Outer body of a four-port OSFP cage: roof, sides, back. 100,000 a year. Datum (mm): x from middle, y from mouth, z from underside.
- Ports 22.88 wide, pitch 23.23, z 0.25–13.55. Back y 88.
- Module: catch y 23.5, z 4–7.2, 62.5 N; stop y 65, z 3.6, 50 N; top channel mid-port, 3 deep.
- Board z −0.45, holes 1.15 ±0.05.
- Dividers, 0.35 thick, between ports: tab pairs 4.85 long at y 14.2, 36.2 (left +1.5, right −1.5), 58.2, 80.2; pegs 1.2 and 4.6 long at y 6.2, 47.8; tongues through back to z 5.5.
- Floor: 0.25 thick, ends at y 65, edges turned up outside the sides from y 9.5. Floor ears: window tops z 4.2, y 12, 28.5, 45, 61.5. Roof clips: window bottoms z 10, y 24.5.
- Spring tips y 7.6–8.5, pitch 2.9 across roof, 3.2 up sides.
- Toothed hooks, 0.9 thick, catch under z 4 behind each port, 3.45 either side of its middle less 0.8; a plain hook hangs midway between them, and all are 2.6 wide.
- Rear openings under 7.

Everything here can come from one strip, so the shell is a single progressive-die stamping in half-hard 304, 0.25 mm thick, yield 760 MPa.

The latch flap settles the temper. It is 8 mm long and leans 0.61 mm inward; pressed flush it sees about 690 MPa, which soft strip would not survive. As a pin-ended strut it bears 124 N against 62.5 N.

The stop is a shelf bent inward, so the module meets its edge: about 130 MPa at 50 N, with twist at the root to be tested. The key hangs 2.5 mm into the module's channel.

Lances point up for the floor's ears and down for the roof clips, so each snaps on and then locks. The back folds down from the roof, and its flanges lock over lances in the sides. Its windows are at most 5 mm wide or high and 6.4 mm from corner to corner, and the bars between them lead the press force to three pins a port. Two cranked arms behind each port take the hooks. Pins have an eye that closes in the hole.

CAD program (CadQuery, mm):

```python
"""Shell."""

import math

import cadquery as cq

PORTS, PORT_W, PORT_H, PITCH = 4, 22.88, 13.3, 23.23  # OSFP cage, for modules of 22.58 x 13
T = 0.25  # strip, bent to an inside radius of one thickness
DIVIDER_T = round(PITCH - PORT_W, 2)
W, L, H = (PORTS - 1) * PITCH + PORT_W + 2 * T, 88, PORT_H + 2 * T
PORT_X = [(i - (PORTS - 1) / 2) * PITCH for i in range(PORTS)]
DIVIDER_X = [x + PITCH / 2 for x in PORT_X[:-1]]
LAP, PLAY, SLOT_PLAY = 0.02, 0.2, 0.05  # where sheet laps over sheet, along a slot, and across it
SLIT, DIVIDER_SLIT, RELIEF = 0.35, 0.45, 0.2  # the cut round a tab, and how far it runs past the bend
WALL_L, WALL_TOP = L - 2 * T - PLAY, 12.9  # the side walls end ahead of the rear bends, and below the roof's
VENTS, VENT_PITCH, VENT_W, VENT_L, VENT_Y = 7, 3.1, 2.3, 4, 74.7
KEY_Y, KEY_W, KEY_L = 68.5, 6.4, 3  # hangs from the roof and stops a module that is upside down
LATCH_TIP, LATCH_Z, LATCH_W, LATCH_L, LATCH_ANGLE = 23.5, 5.6, 3.2, 8, 4.5
STOP_Y, STOP_Z, STOP_W, STOP_L, STOP_WINDOW = 65, 4.5, 3.1, 1.6, 3  # shelves inside the windows, which the module meets edge-on
LANCE_W, LANCE_L, LANCE_ANGLE, CLIP_LANCE_ANGLE = 1.4, 1.7, 15, 12
CATCH_W, CATCH_L = 2, 2.2  # windows that snap over the lances
WRAP_L, WRAP_EAR_L, WRAP_EAR_H, WRAP_CATCH_Y, WRAP_CATCH_Z = 1.3, 4.4, 5, 84.4, 2.8
BACK_VENTS, BACK_PITCH, BACK_W, BACK_H, BACK_Z = 4, 5.2, 4.4, 5, 7.7
ARM_X, ARM_TIP, ARM_Z, ARM_H = 1.85, 4.4, 4, 1.8  # two cranked arms a port take the hooks
ARM_WINDOW_W, ARM_WINDOW_H, ARM_WINDOW_Z = 4.7, 4.3, 2.5  # the arms are cut from these, and the hooks give way into them
PIN_PITCH, REAR_PIN_PITCH = 7.75, 3.7
PIN_Y = [14.3 + PIN_PITCH * i for i in range(8)] + [74.9 + REAR_PIN_PITCH * i for i in range(4)]
PIN_L, PIN_TIP, SHOULDER_W, STANDOFF = 2.2, 0.6, 2, 0.45
PIN_W, PIN_NECK, EYE_L, EYE_Z = 1.32, 0.98, 1.5, -1.1
PIN_LEG = 1.25  # thicknesses: a pin of the shell goes in with about 26 N, one of a divider with 70
BACK_PINS = 3  # behind each port
FLOOR_L = 65  # open behind this for the connectors
RIM_FROM = 9.5
EAR_Y = [12 + 16.5 * i for i in range(4)]
EAR_CATCH_Z = 4.2
TAB_Y = [14.2 + 22 * i for i in range(4)]
TAB_W = 2.2
LEAD_IN = 0.4  # flare at the foot of the back's slots
TAB_KEY = 1.5  # the second pair of tabs steps forward from divider to divider, and keys each to its place
DIVIDER_TABS = [[TAB_Y[0], TAB_Y[1] - step, *TAB_Y[2:]] for step in (-TAB_KEY, 0, TAB_KEY)]
PEGS = [(6.2, 1.2), (47.8, 4.6)]  # place and width of the plain tabs that end flush with the roof
SLOT_W = DIVIDER_T + 2 * SLOT_PLAY
BRACE_Z = 5.5
BAR_END = 7.6
POCKET_W, POCKET_L = 1.5, 1.1  # slots in which the spring tips slide; narrowed to clear the bends
LONG_FINGERS = 8
LONG_PITCH = 2.9
SIDE_FINGERS = 4
SIDE_PITCH = 3.2
CARRIER_Y = 24.5
CLIP_CATCH_Z = 10
FORK_PITCH = 4
PIPE_X = -FORK_PITCH / 2  # serves only to set HOLDER_X, the hooks' middle, 0.8 to the left of the port's
SOCKET_PITCH = 2.4
HOOK_T = 0.9
HOOK_PLAY = 0.1
HOLDER_X = PIPE_X + SOCKET_PITCH / 2
HOOK_BACK = L + HOOK_PLAY + HOOK_T
X, Y, Z = cq.Vector(1, 0, 0), cq.Vector(0, 1, 0), cq.Vector(0, 0, 1)


def row(count, pitch):
    return [(i - (count - 1) / 2) * pitch for i in range(count)]


def folded(section, corners):
    """Section of a bent sheet, drawn on a workplane from the corners of its middle line."""
    corners = [cq.Vector(*corner) for corner in corners]
    for path in (corners, corners[::-1]):
        ways = [(b - a).normalized() for a, b in zip(path, path[1:])]
        skins = [Z.cross(way) * (T / 2) for way in ways]
        start, end = path[0] + skins[0], path[-1] + skins[-1]
        section = section.moveTo(start.x, start.y) if path is corners else section.lineTo(start.x, start.y)
        for i, corner in enumerate(path[1:-1]):
            setback = 1.5 * T * math.tan(ways[i].getAngle(ways[i + 1]) / 2)
            a = corner - ways[i] * setback + skins[i]
            b = corner + ways[i + 1] * setback + skins[i + 1]
            section = section.lineTo(a.x, a.y).tangentArcPoint((b.x, b.y), relative=False)
        section = section.lineTo(end.x, end.y)
    return section.close()


def bend_tabs(sheet, roots, along, toward, width, length, angle, window=None):
    """Cuts tabs free on three sides and bends them; their roots lie in the middle of the sheet."""
    angle = math.radians(angle)
    setback, allowance = 1.5 * T * math.tan(angle / 2), 1.5 * T * angle
    bend, leg = RELIEF + setback, length - RELIEF - allowance + setback
    tip = (bend + leg * math.cos(angle), leg * math.sin(angle))
    tab = folded(cq.Workplane("XZ", origin=(0, width / 2, 0)), [(0, 0), (bend, 0), tip]).extrude(width)
    opening = cq.Workplane("XY").box(window or length + SLIT, width + 2 * SLIT, T, centered=(False, True, True))
    for root in roots:
        place = cq.Location(cq.Plane(root, along, toward))
        sheet = sheet.cut(opening.val().moved(place)).union(tab.val().moved(place))
    return sheet


def pin():
    """A compliant pin with its shoulder, hanging from the edge of a wall."""
    eye, end = PIN_W / 2 - PIN_LEG * T, PIN_NECK / 2 - PIN_LEG * T
    low, high = EYE_Z - EYE_L / 2, EYE_Z + EYE_L / 2
    half = [(SHOULDER_W / 2, 2 * T), (SHOULDER_W / 2, -STANDOFF), (PIN_NECK / 2, -STANDOFF),
            (PIN_W / 2, EYE_Z), (PIN_NECK / 2, low), (PIN_TIP / 2, -PIN_L)]
    hole = (
        cq.Workplane("XZ", origin=(0, T / 2, 0))
        .polyline([(eye, EYE_Z), (end, high), (-end, high), (-eye, EYE_Z), (-end, low), (end, low)])
        .close()
        .extrude(T)
        .edges("|Y")
        .edges("<Z or >Z")
        .fillet(end)
    )
    return (
        cq.Workplane("XZ", origin=(0, T / 2, 0))
        .polyline(half + [(-x, z) for x, z in reversed(half)])
        .close()
        .extrude(T)
        .cut(hole)
    )


def side_wall():
    x = W / 2 - T / 2
    rim, floor_end = RIM_FROM - PLAY, FLOOR_L + PLAY
    # Outline in y and z, with the slots for the finger tips
    part = (
        cq.Workplane("YZ", origin=(W / 2 - T, 0, 0))
        .polyline([(0, T), (rim, T), (rim, 2 * T), (floor_end, 2 * T), (floor_end, 0),
                   (WALL_L, 0), (WALL_L, WALL_TOP), (0, WALL_TOP)])
        .close()
        .pushPoints([(BAR_END + POCKET_L / 2, H / 2 + z) for z in row(SIDE_FINGERS, SIDE_PITCH)])
        .rect(POCKET_L, POCKET_W)
        .extrude(T)
    )
    wall_pin = pin().rotate((0, 0, 0), (0, 0, 1), 90)
    for y in PIN_Y:
        part = part.union(wall_pin.translate((x, y, 0)))
    part = bend_tabs(part, [(x, LATCH_TIP - LATCH_L, LATCH_Z)], Y, -X, LATCH_W, LATCH_L, LATCH_ANGLE)
    part = bend_tabs(part, [(x, STOP_Y + STOP_W / 2, STOP_Z - STOP_WINDOW / 2)], Z, -X, STOP_W, STOP_L, 90, window=STOP_WINDOW)
    # Lances that carry the floor by its ears, and those for the roof clip and the rear wall's flange
    part = bend_tabs(part, [(x, y, EAR_CATCH_Z - LAP - LANCE_L) for y in EAR_Y], Z, X, LANCE_W, LANCE_L, LANCE_ANGLE)
    part = bend_tabs(part, [(x, CARRIER_Y, CLIP_CATCH_Z + PLAY + LANCE_L)], -Z, X, LANCE_W, LANCE_L, CLIP_LANCE_ANGLE)
    part = bend_tabs(part, [(x, WRAP_CATCH_Y + SLOT_PLAY + LANCE_L, WRAP_CATCH_Z)], -Y, X, LANCE_W, LANCE_L, LANCE_ANGLE)
    return part


def rear_wall():
    wrap, y = W / 2 + LAP + T / 2, L - T / 2
    root, arm_y = ARM_X - 1.5 * T - RELIEF, HOOK_BACK + LAP + T / 2
    arms = [(x + HOLDER_X, hand) for x in PORT_X for hand in (-1, 1)]

    # Flanges that wrap the side walls and lock on their lances
    ear = (
        cq.Workplane("YZ", origin=(wrap - T / 2, 0, 0))
        .moveTo(L - WRAP_EAR_L, 0)
        .rect(WRAP_EAR_L - WRAP_L, WRAP_EAR_H, centered=False)
        .moveTo(WRAP_CATCH_Y + CATCH_L / 2, WRAP_CATCH_Z)
        .rect(CATCH_L, CATCH_W)
        .extrude(T)
    )
    part = folded(cq.Workplane("XY"), [(0, y), (wrap, y), (wrap, L - WRAP_L)]).extrude(WALL_TOP).union(ear)
    part = part.mirror("YZ", union=True)
    top = folded(
        cq.Workplane("YZ", origin=(4 * T - W / 2, 0, 0)),
        [(WALL_L, H - T / 2), (y, H - T / 2), (y, WALL_TOP)],
    ).extrude(W - 8 * T)
    part = part.union(top)

    # Windows for the air and the arms, and flared slots that come down over the dividers' braces
    vents = (
        cq.Workplane("XZ", origin=(0, L, 0))
        .pushPoints([(x + dx, BACK_Z + BACK_H / 2) for x in PORT_X for dx in row(BACK_VENTS, BACK_PITCH)])
        .placeSketch(cq.Sketch().rect(BACK_W, BACK_H).vertices().fillet(2 * T))
        .extrude(T)
    )
    windows = (
        cq.Workplane("XZ", origin=(0, L, 0))
        .pushPoints([(x + hand * (root + ARM_WINDOW_W / 2), ARM_WINDOW_Z + ARM_WINDOW_H / 2) for x, hand in arms])
        .rect(ARM_WINDOW_W, ARM_WINDOW_H)
        .extrude(T)
    )
    part = part.cut(vents).cut(windows)
    half = [(SLOT_W / 2 + LEAD_IN, 0), (SLOT_W / 2, LEAD_IN), (SLOT_W / 2, BRACE_Z + SLOT_PLAY)]
    slot = (
        cq.Workplane("XZ", origin=(0, L, 0))
        .polyline(half + [(-x, z) for x, z in reversed(half)])
        .close()
        .extrude(T)
    )
    for x in DIVIDER_X:
        part = part.cut(slot.translate((x, 0, 0)))

    # Each arm passes between the middle hook and an outer one, and turns out behind the outer one
    for x, hand in arms:
        corners = [(x + hand * dx, at) for dx, at in ((root, y), (ARM_X, y), (ARM_X, arm_y), (ARM_TIP, arm_y))]
        part = part.union(folded(cq.Workplane("XY", origin=(0, 0, ARM_Z)), corners).extrude(ARM_H))

    back_pin = pin()
    for x in PORT_X:
        for dx in row(BACK_PINS, PIN_PITCH):
            part = part.union(back_pin.translate((x + dx, y, 0)))
    return part


side, roof = W / 2 - T / 2, H - T / 2
shell = folded(
    cq.Workplane("XZ", origin=(0, WALL_L, 0)),
    [(-side, WALL_TOP), (-side, roof), (side, roof), (side, WALL_TOP)],
).extrude(WALL_L)

# Slots for the finger tips and the dividers' tabs across the roof
slots = (
    cq.Workplane("XY", origin=(0, 0, H - T))
    .pushPoints([(x + dx, BAR_END + POCKET_L / 2) for x in PORT_X for dx in row(LONG_FINGERS, LONG_PITCH)])
    .rect(POCKET_W, POCKET_L)
    .pushPoints([(x, y) for x, tabs in zip(DIVIDER_X, DIVIDER_TABS) for y in tabs])
    .rect(SLOT_W, 2 * TAB_W + DIVIDER_SLIT + PLAY)
)
for y, width in PEGS:
    slots = slots.pushPoints([(x, y) for x in DIVIDER_X]).rect(SLOT_W, width + PLAY)
slots = slots.extrude(T)
vents = (
    cq.Workplane("XY", origin=(0, 0, H - T))
    .pushPoints([(x + dx, VENT_Y) for x in PORT_X for dx in row(VENTS, VENT_PITCH)])
    .placeSketch(cq.Sketch().rect(VENT_W, VENT_L).vertices().fillet(T))
    .extrude(T)
)
shell = shell.cut(slots).cut(vents)
shell = bend_tabs(shell, [(x + RELIEF + 1.5 * T, KEY_Y, roof) for x in PORT_X], -X, -Z, KEY_W, KEY_L, 90)

right = side_wall()
result = shell.union(right).union(right.mirror("YZ")).union(rear_wall())
```
